Two small belt drives in a robot's wrist each need a plate that holds the motor and lets it shift 1.5 mm each way to tension the belt: 800 plates a year. From the motor axis, with the belt running along x, the aluminium fork has M4 threads at (±10, ±27) mm, on rails either side of a 44 mm wide window through which the motor hangs. Each rail is 11 mm wide and ends at a wall, so the walls stand 66 mm apart. The motor is 40 mm square and weighs 0.65 kg, with an Ø30 spigot, a 5 mm flange and two holes for M4 on Ø46 at 45°; its pulley's hub begins 10 mm above the rails, and the belt pulls with up to 40 N plus its tension.

The plate must fit under the pulley's hub, 10 mm above the rails. Steel 4 mm thick gives an M4 thread a full diameter of engagement, which is enough in steel and thin for aluminium. With a 0.8 mm washer and a 4 mm head the stack is 8.8 mm.

The plate measures 44 × 65 mm. Across the 44 mm window it bears 10.5 mm on each rail, and clears each wall by 0.5 mm. Four slots, 4.5 mm wide and 7.5 long, run along the belt and give the 1.5 mm each way.

An Ø30.3 hole takes the motor's spigot, and two tapped holes at 45° hold its flange from below. All this is flat, so it is laser-cut and tapped in a jig, then zinc plated. Being symmetrical, one plate fits both drives.

The model, in build123d:

```python
"""Motor plate."""

import math
from dataclasses import dataclass
from types import SimpleNamespace as Sizes
from build123d import *

WAYS = {"+x": (1, 0, 0), "-x": (-1, 0, 0), "+y": (0, 1, 0), "-y": (0, -1, 0), "+z": (0, 0, 1), "-z": (0, 0, -1)}


def polar(r, angle, at=(0, 0)):
    return at[0] + r * math.cos(math.radians(angle)), at[1] + r * math.sin(math.radians(angle))


def ring(count, d, start=0.0, at=(0, 0)):
    return [polar(d / 2, start + 360 * k / count, at) for k in range(count)]


def grid(wide, high, at=(0, 0)):
    return [(at[0] + u * wide / 2, at[1] + v * high / 2) for u in (-1, 1) for v in (-1, 1)]


def oblong(u0, u1, v0, v1, r):
    """The corner circles of a rounded rectangle."""
    return [(u0 + r, v0 + r, r), (u1 - r, v0 + r, r), (u1 - r, v1 - r, r), (u0 + r, v1 - r, r)]


def panel(wide, high, r, at=(0, 0)):
    return oblong(at[0] - wide / 2, at[0] + wide / 2, at[1] - high / 2, at[1] + high / 2, r)


LEAD = 0.5
PITCH = {3: 0.5, 4: 0.7, 5: 0.8, 6: 1, 8: 1.25, 10: 1.5, 12: 1.75, 14: 2}
TAP_DRILL = {3: 2.5, 4: 3.3, 5: 4.2, 6: 5, 8: 6.8, 10: 8.5, 12: 10.2, 14: 12}
MOTOR_40 = Sizes(frame=40, corner=54, flange=5, lengths=(50, 34, 18), cap=36, spigot=(30, 2.5), pcd=46, hole=4.5, screws=2, shaft=(8, 25), key=3, plug=8)
RAIL_PITCH = 54
MOTOR_PLATE_T = 4
MOTOR_PLATE_SCREWS = grid(20, RAIL_PITCH)
SLIDE = 1.5
SMALL_BEARING = (8, 16, 5, 10.6)
CLIP_RIM = 2.5
CUT = Mode.SUBTRACT


def across(axis, level):
    """The sketch plane square to an axis; its coordinates are (y, z), (x, z) or (x, y)."""
    return {"x": Plane.YZ.offset(level), "y": Plane.XZ.offset(-level), "z": Plane.XY.offset(level)}[axis]


def outline(circles, grow=0.0):
    """The sketch that a string takes anticlockwise round circles (u, v, r); a negative r is a hollow corner."""
    rounds = [(Vector(u, v), r + grow) for u, v, r in circles]
    if len(rounds) == 1:
        return Face(Wire.make_circle(rounds[0][1], Plane(rounds[0][0])))
    turns = [math.atan2((b - a).Y, (b - a).X) - math.acos((r - s) / (b - a).length) for (a, r), (b, s) in zip(rounds, rounds[1:] + rounds[:1])]
    on = lambda k, t: rounds[k][0] + Vector(math.cos(t), math.sin(t)) * rounds[k][1]
    edges = []
    for k, (_, r) in enumerate(rounds):
        sweep = (turns[k] - turns[k - 1]) % math.copysign(math.tau, r)
        edges += [Edge.make_three_point_arc(on(k, turns[k - 1]), on(k, turns[k] - sweep / 2), on(k, turns[k])),
                  Edge.make_line(on(k, turns[k]), on((k + 1) % len(rounds), turns[k]))]
    return Face(Wire(edges))


def prism(axis, sketch, a, b):
    """A sketch, a list of corner circles or a list of corners, extruded along an axis from a to b."""
    if isinstance(sketch, list):
        sketch = outline(sketch) if len(sketch[0]) == 3 else Face(Wire.make_polygon(sketch))
    return Solid.extrude(across(axis, a) * sketch, Vector(WAYS["+" + axis]) * (b - a))


def turned(profile, axis="z", at=(0, 0)):
    """A closed profile of (diameter, level), revolved about an axis."""
    corners = [across(axis, level).from_local_coords((at[0] + d / 2, at[1])) for d, level in profile]
    return Solid.revolve(Face(Wire.make_polygon(corners)), 360, Axis(across(axis, 0).from_local_coords(tuple(at)), WAYS["+" + axis]))


def sign(way):
    return 1 if way[0] == "+" else -1


@dataclass
class Pocket:
    """A bore, seat or pocket that opens toward way. lead: its mouth is chamfered; island: a spigot that stays in it; ramp: the chamfer's length and angle."""
    way: str
    top: float
    floor: float
    circles: list
    lead: bool = False
    through: bool = False
    island: float = 0
    ramp: tuple = (LEAD, 45)

    def shapes(self):
        axis, up, (*at, r) = self.way[1], sign(self.way), self.circles[0]
        if self.island:
            inner = [(self.island, self.floor), (self.island, self.top - up * LEAD), (self.island - 2 * LEAD, self.top)]
            return [turned([*inner, (2 * r, self.top), (2 * r, self.floor)], axis, at)]
        if self.lead:
            long, wide = self.ramp[0], self.ramp[0] * math.tan(math.radians(self.ramp[1]))
            return [turned([(0, self.floor), (2 * r, self.floor), (2 * r, self.top - up * long), (2 * (r + wide), self.top), (0, self.top)], axis, at)]
        return [prism(axis, self.circles, self.floor, self.top)]


@dataclass
class Holes:
    """Like holes that open toward way. kind: drill, tap or ream; sink: a counterbore's diameter and depth; cone: a countersink's diameter."""
    way: str
    top: float
    spots: list
    d: float
    depth: float
    kind: str = "drill"
    through: bool = False
    sink: tuple = ()
    cone: float = 0
    chip_room: float = 1.5  # drilled past a reamer
    point: float = 140

    @property
    def drill(self):
        """Diameter and depth of the drilled hole."""
        d, more = (TAP_DRILL[self.d], 3 * PITCH[self.d]) if self.kind == "tap" else (round(self.d - 0.2, 1), self.chip_room) if self.kind == "ream" else (self.d, 0)
        return d, self.depth + (0 if self.through else more)

    def shapes(self):
        d, deep = self.drill
        mouth = [(self.sink[0], 0), self.sink, (self.d, self.sink[1])] if self.sink else [(self.cone, 0), (self.d, (self.cone - self.d) / 2)] if self.cone else [(self.d, 0)]
        end = [(0, self.depth)] if self.through else [(d, self.depth), (d, deep)] * (d < self.d) + [(0, deep + d / 2 / math.tan(math.radians(self.point / 2)))]
        profile = [(wide, self.top - sign(self.way) * down) for wide, down in [(0, 0), *mouth, (self.d, self.depth), *end]]
        return [turned(profile, self.way[1], at) for at in self.spots]


def tapped(way, top, spots, d, depth, through=False):
    return Holes(way, top, spots, d, depth, "tap", through)


def machine(cuts):
    """Takes faces, seats and holes off the part that is being built."""
    if cuts:
        add([shape for cut in cuts for shape in cut.shapes()], mode=CUT)


MOTOR_PLATE_CUTS = [Holes("+z", MOTOR_PLATE_T, [(0, 0)], MOTOR_40.spigot[0] + 0.3, MOTOR_PLATE_T, through=True),
                    tapped("+z", MOTOR_PLATE_T, ring(2, MOTOR_40.pcd, 45), 4, MOTOR_PLATE_T, True),
                    *(Pocket("+z", MOTOR_PLATE_T, 0, [(u - SLIDE, v, 2.25), (u + SLIDE, v, 2.25)]) for u, v in MOTOR_PLATE_SCREWS)]


def mouth(bearings):
    return bearings[1] + SMALL_BEARING[2] + CLIP_RIM


axis = "z"
shape = panel(44, 65, 4)
a = 0
b = MOTOR_PLATE_T
cuts = MOTOR_PLATE_CUTS

with BuildPart() as piece:
    add(prism(axis, shape, a, b))
    machine(cuts)

result = piece.part
```
